An oil-filled junction box on an underwater vehicle opens downward, and this part closes it. Seen from the middle of the opening, the box is 240 × 130 mm outside with 8 mm corners, and its cavity is 212 × 102 mm. M5 threads stand at x = ±36 and ±111, y = ±58. A rubber gasket 1.5 mm thick lies in a rebate 1.2 mm deep round the cavity, 219 × 109 mm over its outside. A 16 mm leg passes at (130, 50). The oil stays up to 1 bar above the sea, whatever the depth. Technicians drain the box here through an M5 port before they open it. Six are needed a year.

Because the oil follows the sea's pressure, only 1 bar acts on the lid. Over 219 × 109 mm that is 2.4 kN, or 300 N for each of the eight screws.

A flat plate of 6061-T6, 10 mm thick, is enough. Taken as a strip across 109 mm, it bends to 9 MPa and bows by about 0.03 mm, a tenth of the gasket's 0.3 mm squeeze. The lid lands metal to metal on the box, so the rebate sets that squeeze and not the fitter's torque.

The outline follows the box and leaves 2 mm to the leg. Screw heads sink into seats 6 mm deep, with 4 mm of plate beneath them. The M5 drain goes straight through at x = 60; with the lid underneath, the oil runs out there. It is milled and anodised against salt water.

CAD program (FreeCAD, mm):

```python
"""Junction lid, as it sits under the box: x is forward, y to port, z up. The origin is the middle of its outer face, 10 mm below the box's opening."""

import FreeCAD as App
import Part
from FreeCAD import Vector

Z = Vector(0, 0, 1)
SIDES = (-1, 1)  # starboard, port
CLEARANCE = {3: 3.4, 4: 4.5, 5: 5.5, 6: 6.6, 8: 9, 10: 11}
HEAD_D = {3: 5.5, 4: 7, 5: 8.5, 6: 10, 8: 13, 10: 16}
BOX_L = 240
BOX_W = 130
BOX_WALL = 14
LID_T = 10
LID_SCREWS = [Vector(x, s * (BOX_W - BOX_WALL) / 2, 0) for x in (-111, -36, 36, 111) for s in SIDES]
BOX_PLUG = Vector(60, 0, 0)


def bore(shape, points, way, d, depth):
    """Through holes, or blind ones with a flat floor."""
    return shape.cut([Part.makeCylinder(d / 2, depth, p, way) for p in points])


def counterbore(shape, points, way, m, through):
    shape = bore(shape, points, way, CLEARANCE[m], through)
    return bore(shape, points, way, HEAD_D[m] + 1, m + 1)


lid = Part.makeBox(BOX_L, BOX_W, LID_T, Vector(-BOX_L / 2, -BOX_W / 2, 0))
lid = lid.makeFillet(8, [e for e in lid.Edges if abs(e.CenterOfMass.z - LID_T / 2) < 0.01])
lid = counterbore(lid, LID_SCREWS, Z, 5, LID_T)
lid = bore(lid, [BOX_PLUG], Z, 5, LID_T)  # M5, to drain

result = lid
Part.show(result)
```
